The hand drives this slider down a leaning bar to stone two cherries. Datum: centre of its lower end, z up the bar.

- Bar: 10 (x) × 12 (y), standing 103 above the seat that ends the 55 mm stroke. Punches 37 mm off the axis must not swing noticeably.
- A return spring pushes up at z = 107, x 0, y 1, through a pin head 8 across and 2 thick; 13 to 29 N.
- An M8 screw from −y at z = 39 carries a dog that ends the rise; estimated blow 5 kN.
- Punch fork of 5 mm rod: shanks at x −13, y ±7.5, joined by a bow that peaks at z = 85.5. A block 24 × 14 clamps it with an M4 screw at z = 75.
- Palm 250 N down; 115 N up on each punch.
- The lowest 25 mm runs between spouts 22 apart.
- Acid juice, rinsing. 20,000 a year.

Sleeve and palm knob are one grey iron casting, made round a sand core, tinned all over and painted outside. The knob is 35.5 across, for the palm.

The sleeve is 18 × 20.5, and its cored bore leaves walls of about 3.6 mm. As cast, the bore clears the bar by 0.35 and 0.7 mm a side. Only two bearings are broached, from 0 to 12 and from 44 to 76 mm, to 10.1 × 12.5. The 0.1 mm of play across the bar's thickness limits the punches' swing to about 0.1/12 × 37 = 0.3 mm; the other pair of faces runs free. The core's second print leaves a window of 14 × 6, through which the bore is rinsed.

The collar at the mouth is 21 wide and fits between the spouts. A milled bed has a groove 2 mm deep in the shape of the fork. The bow butts against its end, so the blow goes into solid iron. A 16 mm boss gives the M8 screw 9.5 mm of thread.

The model, in FreeCAD:

```python
"""Plunger."""

import math

import FreeCAD as App
import Part
from FreeCAD import Vector

DRAFT, STOCK, SIDE_STOCK = 2, 2, 1.5
M4 = 4
M8 = 8
GUIDE_T = 10
GUIDE_W = 12
SLEEVE_T, SLEEVE_W, SLEEVE_L, COLLAR, COLLAR_L = 18, 20.5, 96, 21, 12  # the least wall that grey iron fills
KNOB_D, KNOB_H = 35.5, 15
BORE_L, BORE_T, BORE_W, CORE_UNDER = 107, 10.7, 13.4, 0.6  # cored bore, clear of the guide where it stays as cast
BEARING_L, BEARING_FROM, BEARING_TO = 12, 44, 76  # its two broached bearings, at the mouth and higher up
PLAY_T, PLAY_W = 0.1, 0.5  # the guide's broad faces keep the sleeve from turning, and its narrow ones run free
VENT_Z, VENT_L, VENT_W = 86, 14, 6  # the core's second print leaves a window to rinse the bore through
STOP_Z = 39
STOP_FACE = 16.2
STOP_BOSS = 16
SHANK_X, SHANK_Y = 13, 7.5
ROD_D = 5
BOW_Z = 78  # the bow that joins the two shanks
CLAMP_Z = 75
CLAMP_W = 24
CLAMP_H = 14
CLAMP_GAP = 1
BED_X, BED_L = SHANK_X - CLAMP_GAP / 2, 23
BED_Z = CLAMP_Z + (BED_L - CLAMP_H) / 2

X_AXIS, Y_AXIS, Z_AXIS = Vector(1, 0, 0), Vector(0, 1, 0), Vector(0, 0, 1)


def rounded_outline(length, height, radius, z):
    """A rectangle with round corners, parallel to the x-y plane."""
    x, y = length / 2 - radius, height / 2 - radius
    arcs = [
        Part.makeCircle(radius, Vector(cx, cy, z), Z_AXIS, start, start + 90)
        for cx, cy, start in ((x, y, 0), (-x, y, 90), (-x, -y, 180), (x, -y, 270))
    ]
    edges = []
    for arc, following in zip(arcs, arcs[1:] + arcs[:1]):
        edges += [arc, Part.makeLine(arc.Vertexes[-1].Point, following.Vertexes[0].Point)]
    return Part.Wire(edges)


def rounded_block(x, z, length, height, width, radius, taper=DRAFT):
    """A cast block with round edges, drafted to both sides of the x-z plane."""
    inset = width / 2 * math.tan(math.radians(taper))
    half = Part.makeLoft([
        rounded_outline(length, height, radius + 1, 0),
        rounded_outline(length - 2 * inset, height - 2 * inset, radius + 1 - inset, width / 2),
    ], True, True)
    end = max(half.Faces, key=lambda face: face.CenterOfMass.z)
    half = half.makeFillet(radius, end.Edges)
    block = half.fuse(half.mirror(Vector(), Z_AXIS))
    return block.rotated(Vector(), X_AXIS, 90).translated(Vector(x, 0, z))


def upright_box(length, width, start, end):
    """A box about the z axis, from one height to another."""
    return Part.makeBox(length, width, end - start, Vector(-length / 2, -width / 2, start))


def bore_core():
    """The sleeve's bore and its window as cast, with stock on the two bearings."""
    core = upright_box(GUIDE_T - CORE_UNDER, GUIDE_W - CORE_UNDER, 0, BEARING_TO)
    for start, end in ((BEARING_L, BEARING_FROM), (BEARING_TO, BORE_L)):
        core = core.fuse(upright_box(BORE_T, BORE_W, start, end))
    y = VENT_W / 2
    low, high = VENT_Z - (VENT_L - VENT_W) / 2, VENT_Z + (VENT_L - VENT_W) / 2
    outline = Part.Wire([
        Part.makeLine(Vector(0, y, low), Vector(0, y, high)),
        Part.Arc(Vector(0, y, high), Vector(0, 0, high + y), Vector(0, -y, high)).toShape(),
        Part.makeLine(Vector(0, -y, high), Vector(0, -y, low)),
        Part.Arc(Vector(0, -y, low), Vector(0, 0, low - y), Vector(0, y, low)).toShape(),
    ])
    window = Part.Face(outline).extrude(Vector(SLEEVE_T, 0, 0))
    return core.fuse(window)


def plunger_body():
    # Sleeve, and the collar at its mouth
    body = rounded_block(0, SLEEVE_L / 2 + 5, SLEEVE_T, SLEEVE_L + 2, SLEEVE_W, 2.5, taper=1)
    body = body.fuse(rounded_block(0, COLLAR_L / 2, COLLAR, COLLAR_L, COLLAR, 1.5))
    # Palm knob, blended into the sleeve
    profile = Part.makePolygon([
        Vector(0, y, SLEEVE_L + z)
        for y, z in (
            (0, -0.5), (KNOB_D / 2, 2), (KNOB_D / 2, KNOB_H - 3), (6, KNOB_H), (0, KNOB_H + 0.2), (0, -0.5),
        )
    ])
    knob = Part.Face(profile).revolve(Vector(), Z_AXIS, 360)
    rims = [
        edge for edge in knob.Edges
        if isinstance(edge.Curve, Part.Circle) and abs(edge.Curve.Radius - KNOB_D / 2) < 0.001
    ]
    knob = knob.makeFillet(4.5, rims)
    reach = SLEEVE_W / 2 + 0.75
    joint = App.BoundBox(-reach, -reach, SLEEVE_L, reach, reach, SLEEVE_L + 2)
    body = body.fuse(knob)
    body = body.makeFillet(2, [
        edge for edge in body.Edges
        if edge.Vertexes and all(joint.isInside(vertex.Point) for vertex in edge.Vertexes)
    ])
    # Boss for the stop screw and bed for the punch, with stock on their faces
    boss_r, boss_l = STOP_BOSS / 2 + 0.5, STOP_FACE + SIDE_STOCK
    boss = Part.makeCone(
        boss_r, boss_r - boss_l * math.tan(math.radians(DRAFT)), boss_l, Vector(0, 0, STOP_Z), -Y_AXIS
    )
    bed = rounded_block(4.5 - BED_X - STOCK, BED_Z, 9, BED_L, CLAMP_W - 1, 1)
    return body.fuse(boss).fuse(bed)


def punch_bow():
    """The punch's two shanks and the bow between them, as far as they lie in the clamp."""
    foot = CLAMP_Z - CLAMP_H
    shanks = [
        Part.makeCylinder(ROD_D / 2, BOW_Z - foot, Vector(-SHANK_X, y, foot))
        for y in (-SHANK_Y, SHANK_Y)
    ]
    section = Part.Face(Part.Wire(Part.makeCircle(ROD_D / 2, Vector(-SHANK_X, SHANK_Y, BOW_Z))))
    bow = section.revolve(Vector(-SHANK_X, 0, BOW_Z), X_AXIS, 180)
    return bow.multiFuse(shanks)


plunger = (
    plunger_body()
    .cut(bore_core())
    .cut(upright_box(GUIDE_T + PLAY_T, GUIDE_W + PLAY_W, 0, BEARING_TO))
)
# Bed, with the groove that the punch's bow butts into, and the clamp screw's thread
bed_stock = Part.makeBox(
    2 * STOCK, CLAMP_W, BED_L + 1, Vector(-BED_X - 2 * STOCK, -CLAMP_W / 2, BED_Z - (BED_L + 1) / 2)
)
plunger = (
    plunger
    .cut(bed_stock)
    .cut(punch_bow())
    .cut(Part.makeCylinder(M4 / 2, BED_X, Vector(-BED_X, 0, CLAMP_Z), X_AXIS))
)
stop_start = Vector(0, -STOP_FACE - SIDE_STOCK, STOP_Z)
plunger = (
    plunger
    .cut(Part.makeCylinder(STOP_BOSS / 2 + 1, SIDE_STOCK, stop_start, Y_AXIS))
    .cut(Part.makeCylinder(M8 / 2, STOP_FACE, stop_start, Y_AXIS))
)

result = plunger
Part.show(result)
```
